Closes the rear of an X-ray vacuum chamber and carries its goniometer. 300 a year; 35 °C inside, 0.1 MPa outside.

- Datum: goniometer axis, x right, y up, seen from the front; mm.
- Chamber flange corners: (322,200) (−83,200) (−200,83) (−200,−83) (−83,−200) (83,−200) (200,−83) (200,111) (322,182). Its O-ring runs 17 inside. At the joint the casting's draft brings its sides in by 1, all but the machined ones: top, bottom and the slope from (200,111) to (322,182).
- M6 bolts: (−79.5,192) (22,192) (112,192) (282,192) (±192,−79.5) (−192,79.5) (±79.5,−192) (192,17) (192,115.8).
- 5 mm dowels standing in the flange: (67,192) (0,−192).
- Rear: hub Ø76, four M6 on radius 47 at 45°; worm bracket M6 (±28,−118), dowels (±14,−118); encoder bracket M4 (±12,114); M20 × 1.5 feedthroughs (−135,−80) (−95,125); valve Ø14 (−156,40), M5 32 either side in x; M6 thermometer (0,70).
- Front: collimator bracket M5 (130.1,135.8) (158.4,107.5), dowels (137.2,128.7) (164.8,101.1).

The plate must seal, stop X-rays, and keep the hub square while air presses on it. I take ground S235 plate of 19.05 mm. As a disc of 183 mm radius it bows about 0.05 mm under 0.1 MPa, evenly round the hub. Steel also absorbs far more radiation than aluminium of that thickness.

The thickness also serves the screws. Blind threads for M6 go 14 mm deep, those for M5 13 mm, and so leave 5 to 6 mm of metal behind them. Only hub, valve and the two feedthroughs pierce the plate inside the O-ring.

Outline and holes are milled and bored. The outline stays 1.5 mm inside the flange's listed corners, because at the joint the casting's draft has taken 1 mm from the unmachined sides. There a plate only 0.5 mm inside the corners would stand 0.5 mm proud; this one lies 0.5 mm within those sides, and 1.5 mm within the machined ones. Of the two dowels in the flange, one enters a 5.02 mm hole and the other a slot with 1 mm of room each way, which locates the plate without forcing it. The brackets' own dowels are pressed in. Nickel plating keeps the sealing face from rusting.

The part in CadQuery (millimetres):

```python
"""Goniometer plate. The origin is the sample's centre, so the goniometer's axis lies at x = y = AXIS (-222.05); the front face lies at z = -62."""

import math
import cadquery as cq

CLEAR = {2.5: 2.9, 3: 3.4, 4: 4.5, 5: 5.5, 6: 6.6, 8: 9}  # ISO 273 clearance holes
DOWEL_PRESS = 4.99
DOWEL_SLIP = 5.02
DOWEL_LENGTH = 16
PIN_SLOT = 1  # of two dowels, one lies in a slot with so much room to each side along their line


def both(size, middle=0):
    return [middle - size, middle + size]


def polar(radius, angle):
    return radius * math.cos(math.radians(angle)), radius * math.sin(math.radians(angle))


def beside(points, gap):
    """The polygon whose sides lie to the left of the given ones, by the gap."""
    corners = [cq.Vector(*p) for p in points]
    normals = [cq.Vector(a.y - b.y, b.x - a.x).normalized() for a, b in zip(corners, corners[1:] + corners[:1])]
    out = []
    for k, corner in enumerate(corners):
        m, n = normals[k - 1], normals[k]
        spot = corner + (m + n) * (gap / (1 + m.dot(n)))
        out.append((spot.x, spot.y))
    return out


STOUT = 2.28
BASE_THICK = 19.05
SAMPLE_LIFT = 3
CHAMBER_TOP = -SAMPLE_LIFT - BASE_THICK
APOTHEM = 200
CHAMBER_BACK = -62
AXIS = CHAMBER_TOP - APOTHEM
TUBE_ANGLE = 60
TUBE_FACE = 85
NOSE_X = 100
FACET = APOTHEM * math.tan(math.radians(22.5))
CHAMBER = [
    (NOSE_X, CHAMBER_TOP),
    *[(AXIS + x, AXIS + y) for x, y in ((-FACET, APOTHEM), (-APOTHEM, FACET), (-APOTHEM, -FACET), (-FACET, -APOTHEM), (FACET, -APOTHEM), (APOTHEM, -FACET))],
    *[(x, (x * polar(1, TUBE_ANGLE)[0] - TUBE_FACE) / polar(1, TUBE_ANGLE)[1]) for x in (AXIS + APOTHEM, NOSE_X)],
]
LID_BOLTS = [*beside(CHAMBER, 8)[1:-1], *[(x, CHAMBER_TOP - 8) for x in (-200, -110, 60)], (AXIS + APOTHEM - 8, -205)]
PLATE_DOWELS = [(-155, CHAMBER_TOP - 8), (AXIS, AXIS - APOTHEM + 8)]
PLATE_SLOT_ANGLE = math.degrees(math.atan2(PLATE_DOWELS[0][1] - PLATE_DOWELS[1][1], PLATE_DOWELS[0][0] - PLATE_DOWELS[1][0]))
PLATE_SLOT_DEEP = DOWEL_LENGTH / 2 + 1
BACK_THICK = 19.05
BACK_FACE = CHAMBER_BACK - BACK_THICK
BEAM_ANGLE = 45
HUB_D = 76
WHEEL_TEETH = 180
WORM_D = 18
WORM_Y = -(WHEEL_TEETH + WORM_D) / 2
WORM_BRACKET_SCREWS, WORM_BRACKET_DOWELS = ([(x, WORM_Y - 19) for x in both(size)] for size in (28, 14))
HEAD_BRACKET_SCREWS = [(x, 114) for x in both(12)]
COLLIMATOR_AT = 167
BRACKET_THICK = 10
BRACKET_SCREW_XS = [-4, 36]
BRACKET_DOWEL_XS = [6, 45]
VALVE = (-156, 40)
VALVE_SCREWS = [(x, VALVE[1]) for x in both(32, VALVE[0])]
THERMOMETER = (0, 70)
FEEDTHROUGH, GAS_FEEDTHROUGH = (-135, -80), (-95, 125)
BRACKET_SCREWS, BRACKET_DOWELS = ([(x, COLLIMATOR_AT + BRACKET_THICK + 11) for x in xs] for xs in (BRACKET_SCREW_XS, BRACKET_DOWEL_XS))

# the back face, about the goniometer's axis
back = cq.Workplane("XY", origin=(AXIS, AXIS, BACK_FACE))
# the front face, about the goniometer's axis, with y along the beam
bracket_seat = cq.Workplane(cq.Plane(origin=(AXIS, AXIS, CHAMBER_BACK), xDir=(*polar(1, BEAM_ANGLE - 90), 0), normal=(0, 0, 1)))

plate = (
    cq.Workplane("XY", origin=(0, 0, BACK_FACE))
    .polyline(beside(CHAMBER, 1.5))  # the casting's draft takes 1 of this at the joint
    .close()
    .extrude(BACK_THICK)
    .edges("|Z")
    .fillet(6)
    .pushPoints(LID_BOLTS)
    .circle(CLEAR[6] / 2)
    .cutBlind(BACK_THICK)
)

# hub
plate = (
    plate.copyWorkplane(back)
    .pushPoints([(0, 0)])
    .circle(HUB_D / 2)
    .cutBlind(BACK_THICK)
    .faces("<Z")
    .edges(cq.selectors.RadiusNthSelector(-1))
    .chamfer(1)
)

# holes from the back
plate = (
    plate.copyWorkplane(back)
    .polarArray(47, 45, 360, 4)
    .circle(6 / 2)
    .cutBlind(14)
    .pushPoints([*WORM_BRACKET_SCREWS, THERMOMETER])
    .circle(6 / 2)
    .cutBlind(14)
    .pushPoints(HEAD_BRACKET_SCREWS)
    .circle(4 / 2)
    .cutBlind(12)
    .pushPoints([FEEDTHROUGH, GAS_FEEDTHROUGH])
    .circle(20 / 2)
    .cutBlind(BACK_THICK)
    .pushPoints([VALVE])
    .circle(14 / 2)
    .cutBlind(BACK_THICK)
    .pushPoints(VALVE_SCREWS)
    .circle(5 / 2)
    .cutBlind(13)
    .pushPoints(WORM_BRACKET_DOWELS)
    .circle(DOWEL_PRESS / 2)
    .cutBlind(DOWEL_LENGTH / 2 + 2)
)

# the plate's own dowels
plate = (
    plate.copyWorkplane(cq.Workplane("XY", origin=(0, 0, CHAMBER_BACK)))
    .pushPoints(PLATE_DOWELS[1:])
    .circle(DOWEL_SLIP / 2)
    .cutBlind(-BACK_THICK)
    .pushPoints(PLATE_DOWELS[:1])
    .slot2D(DOWEL_SLIP + 2 * PIN_SLOT, DOWEL_SLIP, PLATE_SLOT_ANGLE)
    .cutBlind(-PLATE_SLOT_DEEP)
)

# collimator bracket
plate = (
    plate.copyWorkplane(bracket_seat)
    .pushPoints(BRACKET_DOWELS)
    .circle(DOWEL_PRESS / 2)
    .cutBlind(-(DOWEL_LENGTH / 2 + 2))
    .pushPoints(BRACKET_SCREWS)
    .circle(5 / 2)
    .cutBlind(-13)
)

result = plate
```
